- Draws heat from the fixed conductor at the top of a breaker pole and gives it to the air. It also covers bolt and screw heads at 12 kV, whose edges would concentrate the field.
- Datum: pole axis on the upper face of the terminal disc on which it stands.
- An M12 bolt on the axis, with an 18 mm head and a spring washer 29 mm across, clamps it down and is tightened from above.
- The housing's roof surrounds it up to z = 15 mm, with an opening 41 mm across.
- Four M6 screw heads at x = ±46, y = ±12 mm reach z = 11 mm.
- A plastic cap encloses it: 108 mm inside up to z = 57 mm, narrowing to 93 mm at its ceiling, z = 71 mm.
- The pole sheds 16 W in all, part of it here.
- Yearly number: 3,600.

Heat must climb through a 41 mm opening and then spread as widely as the cap allows. That gives the shape of an umbrella: a hollow column 38 mm across at its foot, and a skirted top 100 mm across.

Die-cast aluminium suits it. It conducts well, and walls of 3 to 4 mm with draft come straight from the die at this number. Only the foot is faced afterwards, because heat crosses there and needs full contact. Black paint helps the surface to radiate, but the foot and the washer's seat stay bare: paint there would hold back heat, and would creep and slacken the bolt.

The column is a well 31 mm wide, so the washer and a socket key reach its 7 mm floor from above. The bolt then clamps solid metal, and its head lies sunk below the top.

The skirt ends at z = 30 mm, 19 mm above the screw heads and clear of the roof. Its upper edge has a 15 mm radius, which presents a smooth surface to the field in place of sharp heads. The rim below is the dome's widest edge, and sharp corners there would concentrate the field themselves: both corners of its 3 mm edge have a radius of 1.4 mm, which leaves a flat of only 0.2 mm between them. The die parts where this round meets the outer wall, and the flash is brushed smooth there before painting. The top, at 68 mm, stays 3 mm below the cap.

The model, in CadQuery:

```python
"""Heat dome. It spreads the fixed stem's heat and rounds off the field over the live screws."""

import cadquery as cq

CLEAR = {3: 3.4, 4: 4.5, 5: 5.5, 6: 6.6, 8: 9, 10: 11, 12: 13}  # clearance holes
CONICAL = {6: (6.4, 14, 1.5), 12: (13, 29, 3)}  # DIN 6796; drawn pressed flat
UPPER_BAR_Z = 515
DISC_T = 15
DISC_TOP = UPPER_BAR_Z + DISC_T
DOME_R, DOME_Z, DOME_TOP, DOME_FOOT, DOME_FLOOR = 50, 560, 598, 19, 7


def outline(corners):
    """A polygon of corners (u, v) or (u, v, radius)."""
    points = [corner[:2] for corner in corners]
    sketch = cq.Sketch().polygon(points + points[:1])
    for u, v, *radius in corners:
        if radius:
            sketch = sketch.vertices(cq.selectors.NearestToPointSelector((u, v, 0))).fillet(radius[0]).reset()
    return sketch


def profile(*corners):
    """Half the section of a round piece, as (r, z)."""
    return cq.Workplane("XZ").placeSketch(outline(corners))


top, rim, well = DOME_TOP - DISC_TOP, DOME_Z - DISC_TOP, CONICAL[12][1] / 2 + 1
dome = profile(
    (CLEAR[12] / 2, 0), (DOME_FOOT, 0), (DOME_FOOT + 1.5, top - 3, 2), (DOME_R - 4, top - 3, 12), (DOME_R - 3, rim, 1.4), (DOME_R, rim, 1.4),
    (DOME_R - 1, top, 15), (well + 2, top, 2), (well, DOME_FLOOR, 0.8), (CLEAR[12] / 2 + 0.4, DOME_FLOOR),
).revolve(360, (0, 0, 0), (0, 1, 0))

result = dome
```
